A toy robot's chest is held level by a rod, and this pin joins the two. Distances are from the toy's middle, along the pin.

- Chest frame: two plastic arms, from 11.2 to 13.0 on each side, with 2.47 mm holes in line.
- Rod: acetal, 3 mm thick, centred on the middle, with a 2.7 mm eye that swings about 100 degrees on the pin in every change of form.
- Load: 32 N from the rod, across the pin at its middle, when a child lifts the 300 g toy by its bumper. In normal running it is about 2 N.
- The pin goes in from one side and must not work its way through.
- Indoor use, a little grease.
- 200,000 a year.

The rod pulls in the middle of a 22.4 mm gap, so this pin works as a beam. At 2.5 mm across it sees 32 N x 22.4 / 4 / 1.53 mm³ = 117 MPa, which plain C10C wire takes easily. A 2 mm pin would see 228 MPa and bend about 2.4 times as far.

The pin is 26.4 mm long under its head, enough to pass both arms and show about 0.3 mm on the far side. Its head, 4 mm across and 0.8 mm high, stops it against the first arm. The holes are 0.03 mm smaller than the wire, and the rod turns on the pin, steel on acetal. That press alone won't keep the pin from backing out: moulded holes vary by about as much, and the plastic relaxes. So the pin has a straight knurl right under the head, 1.5 mm long and 2.6 mm over its crests, which bites 0.065 mm a side into the first arm. It ends 0.3 mm short of that arm's inner face and stays clear of the rod.

A header forms the head and the chamfered tip from coil, and the knurl is then rolled on. The chamfer matters here, because the tip has to find the rod's eye and then the second arm.

CAD program (CadQuery, mm):

```python
"""Nose cross pin, along z. The nose is the robot's chest. z = 0 is the underside of the head, 13 mm from the toy's middle."""

import math

import cadquery as cq

PIN_HEAD = (4, 0.8)
NOSE_PIN_L = 26.4
CROSS_PIN_D = 2.5
KNURL_D, KNURL_L, KNURL_GROOVES = 2.6, 1.5, 36  # over the crests, length under the head, and count; it bites into the first arm


def pin_section(length, d, head):
    """A head, (across, high), lies under z = 0."""
    under = [(0, -head[1]), (head[0] / 2 - 0.2, -head[1]), (head[0] / 2, 0.2 - head[1]), (head[0] / 2, 0), (d / 2, 0)]
    return [*under, (d / 2, length - 0.3), (d / 2 - 0.2, length), (0, length)]


def wire_pin(length, d, head):
    return cq.Workplane("XZ").polyline(pin_section(length, d, head)).close().revolve(360, (0, 0, 0), (0, 1, 0))


knurl = cq.Workplane("XY").circle(KNURL_D / 2).extrude(KNURL_L)
grooves = (
    cq.Workplane("XY")
    .polarArray(KNURL_D / 2, 0, 360, KNURL_GROOVES)
    .polygon(4, 0.14 * math.sqrt(2))  # a groove of 90 degrees, 0.1 deep
    .extrude(KNURL_L)
)
cross_pin = wire_pin(NOSE_PIN_L, CROSS_PIN_D, PIN_HEAD).union(knurl).cut(grooves)

result = cross_pin
```
